- Closes one end of a permanent-magnet rotor and gives places to correct its balance.
- The rotor measures 42.1 mm over a thin fibre banding that must not be scraped. It is pushed lengthwise into a 43 mm stator bore while the magnets pull it sideways.
- Shaft: 21.94 mm, keyway 3.2 mm wide, floor 9.6 mm from the axis.
- The magnets, ten to a row, butt against the ring between radii of 17.4 and 20.9 mm. It must not short-circuit their field.
- Up to 5,000 rpm and 130 °C.
- Two a motor, 12,000 a year.

The ring touches the magnets' ends, so steel would lead flux from one pole to the next. Brass C260 does not, and it stamps cleanly.

Its rim is 42.4 mm across: 0.15 mm proud of the banding all round, and 0.3 mm clear of the stator when centred. If the magnets pull the rotor aside on its way in, smooth brass meets the teeth and the banding does not.

At 1.52 mm thick it is a flat blank from one compound die, tumbled to take off the burr. The bore is 22 mm with a 3.1 mm tab for the shaft's keyway, so the ring cannot turn and spoil the balance.

Twelve 3 mm holes on a 32.5 mm circle give a correction place every 30°.

The part in OpenSCAD (millimetres):

```openscad
// Balance ring.

$fn = 96;

CORE_BORE = 22;
KEY_W = 3.2;
KEY_DEEP = 1.5;
SLOTS = 12;
KEY_PLAY = 0.1;
RING_D = 42.4; RING_T = 1.52; RING_PCD = 32.5; RING_HOLE_D = 3;  // they stand proud of the banding, and fend it off the teeth on the way in

module keyed_bore() {
    difference() {
        circle(d = CORE_BORE);
        translate([CORE_BORE / 2 + KEY_PLAY + 0.1, 0])
            offset(r = 0.3) offset(delta = -0.3)
                square([2 * KEY_DEEP, KEY_W - KEY_PLAY], center = true);
    }
}

module ring() {
    linear_extrude(RING_T)
        difference() {
            circle(d = RING_D);
            keyed_bore();
            for (i = [0 : SLOTS - 1])
                rotate(i * 360 / SLOTS)
                    translate([RING_PCD / 2, 0])
                        circle(d = RING_HOLE_D);
        }
}

ring();
```
